This wheel goes on a servo's shaft, 22 mm across and 55 mm long with an 8 mm wide key standing 3 mm out, and drives a 54-tooth wheel at two thirds of the servo's speed. The belt is a 20 mm wide AT5 (5 mm pitch) with its middle 45 mm from the servo's mounting face, and peak torque is 14.3 Nm in both directions. Customers fit it to the servo on the bench, then pass it through an 84 mm opening in a plate that reaches 23 mm from the mounting face; it must not creep along the shaft, nothing may touch the servo's face within 10 mm, and two pressed steel rings, 1.2 mm thick with a 50 mm bore and 63 mm outside, have to be fastened to it as belt guides. Yearly need: 400.

Two thirds of the speed into 54 teeth gives 36 teeth, and the belt pulls 14.3 / 0.02865 = 500 N. The wheel is sawn from 6061-T6 toothed bar, turned and broached, so no teeth are cut.

The key carries the torque. To hold the wheel endwise and take up play when the torque reverses, a hub 48 mm across and 18 mm long points at the servo and ends 14 mm from its face. A lengthwise gap of 3 mm and a cross slit of 1.5 mm free two jaws, 14 mm long, on the side away from the keyway. One M6 screw at 9 Nm draws them together with about 7.5 kN.

The screw is tightened on the bench, before the hub disappears into the plate. The guide rings are the widest point at 63 mm and pass the 84 mm opening easily. Thin lips, swaged over, hold them on either side of a 22 mm toothed face.

CAD program (CadQuery, mm):

```python
"""Motor pulley. The hub points at the motor. Two slits part it into jaws, which a screw draws onto the shaft.

z = 0 lies in the middle of the belt, and the servo's mounting face at z = -45.
The lips are drawn as swaged, 51 across; they are first turned straight, 49.85 across, so that the guide rings go on.
"""

import math
import cadquery as cq

CLEARANCE = {4: 4.5, 5: 5.5, 6: 6.6, 8: 9.0}
COUNTERBORE = {4: 8, 5: 10, 6: 11, 8: 15}
LEAD_IN = 0.5
PITCH = 5
TOOTH_H = 1.2
FLANK = 25
CORD = 0.6
GROOVE_W = 2.6  # at its floor
MAIN_TEETH = 24
SMALL_TEETH = 36
SHORT_BELT_W = 20
SHORT_FACE = SHORT_BELT_W + 2
FLANGES = {MAIN_TEETH: (44, 32), SMALL_TEETH: (63, 50)}  # outside and bore
FLANGE_T = 1.2
FLANGE_PLAY = 0.15
SWAGE_OVER, SWAGE_T = 1, 0.8
COLLAR = FLANGE_T + SWAGE_T
MOTOR_SHAFT_D, MOTOR_KEY, MOTOR_KEYWAY = 22, 8, 3.3  # H7 bore and keyway for the 22 x 55 shaft and 8 x 7 key of a 130 mm frame servo
SMALL_HUB_D, SMALL_HUB_L = 48, 18  # the motor pulley's clamp hub, set 14 from the servo's flange
JAW_L, JAW_GAP, JAW_SLIT, JAW_ROOT = 14, 3, 1.5, 4
HUB_SCREW_X, HUB_SCREW_SEAT = -17.5, 10  # M6, tightened to 9 N m


def pitch_r(teeth):
    return teeth * PITCH / (2 * math.pi)


def tip_r(teeth):
    return pitch_r(teeth) - CORD


def tooth_line(teeth):
    """Round the AT5 grooves of a pulley, with one on the +x side; between them it stands clear of the tips."""
    floor = math.sqrt((tip_r(teeth) - TOOTH_H) ** 2 - GROOVE_W**2 / 8)
    flank = [(floor + up, GROOVE_W / 2 + up * math.tan(math.radians(FLANK))) for up in (0, TOOTH_H + 0.1)]
    groove = [(x, -y) for x, y in reversed(flank)] + flank
    turns = [2 * math.pi * k / teeth for k in range(teeth)]
    return [
        (x * math.cos(a) - y * math.sin(a), x * math.sin(a) + y * math.cos(a))
        for a in turns
        for x, y in groove
    ]


def lip_sizes(teeth):
    """The diameters of a flange's seat, and of the lip that is swaged over it."""
    bore = FLANGES[teeth][1]
    return bore - FLANGE_PLAY, bore + SWAGE_OVER


def flange_seats(teeth, face):
    """The outside of a flanged pulley."""
    seat, swage = (d / 2 for d in lip_sizes(teeth))
    side = [
        (tip_r(teeth), face / 2),
        (seat, face / 2),
        (seat, face / 2 + FLANGE_T),
        (swage, face / 2 + FLANGE_T),
        (swage, face / 2 + COLLAR),
    ]
    return [(r, -z) for r, z in reversed(side)] + side


def bore_line(d, start, end):
    """A bore with a lead-in at each mouth, from its end back to its start."""
    return [(d / 2 + LEAD_IN, end), (d / 2, end - LEAD_IN), (d / 2, start + LEAD_IN), (d / 2 + LEAD_IN, start)]


SMALL_HUB_END = -SHORT_FACE / 2 - COLLAR - SMALL_HUB_L
HUB_SCREW_Z = SMALL_HUB_END + JAW_L / 2

outside, r = flange_seats(SMALL_TEETH, SHORT_FACE), SMALL_HUB_D / 2
hub = [(r, SMALL_HUB_END), (r, outside[0][1])]
blank = (
    cq.Workplane("XZ")
    .polyline(hub + outside + bore_line(MOTOR_SHAFT_D, SMALL_HUB_END, outside[-1][1]))
    .close()
    .revolve(360, (0, 0), (0, 1))
)

waste = (
    cq.Workplane("XY", origin=(0, 0, -SHORT_FACE / 2))
    .circle(pitch_r(SMALL_TEETH))
    .polyline(tooth_line(SMALL_TEETH))
    .close()
    .extrude(SHORT_FACE)
)

keyway = cq.Workplane("XY").box(
    MOTOR_SHAFT_D / 2 + MOTOR_KEYWAY, MOTOR_KEY, 4 * SHORT_FACE, centered=(False, True, True)
)

slit = cq.Workplane("XY", origin=(JAW_ROOT - SMALL_HUB_D, 0, SMALL_HUB_END + JAW_L)).box(
    SMALL_HUB_D, SMALL_HUB_D + 2, JAW_SLIT, centered=(False, True, False)
)
gap = cq.Workplane("XY", origin=(-SMALL_HUB_D, 0, SMALL_HUB_END)).box(
    SMALL_HUB_D, JAW_GAP, JAW_L, centered=(False, True, False)
)

result = (
    blank.cut(waste)
    .cut(keyway)
    .copyWorkplane(cq.Workplane("ZX", origin=(HUB_SCREW_X, r, HUB_SCREW_Z)))
    .pushPoints([(0, 0)])
    .cboreHole(CLEARANCE[6], COUNTERBORE[6], r - HUB_SCREW_SEAT, r)
    .pushPoints([(0, 0)])
    .hole(6, SMALL_HUB_D)
    .cut(slit)
    .cut(gap)
)
```
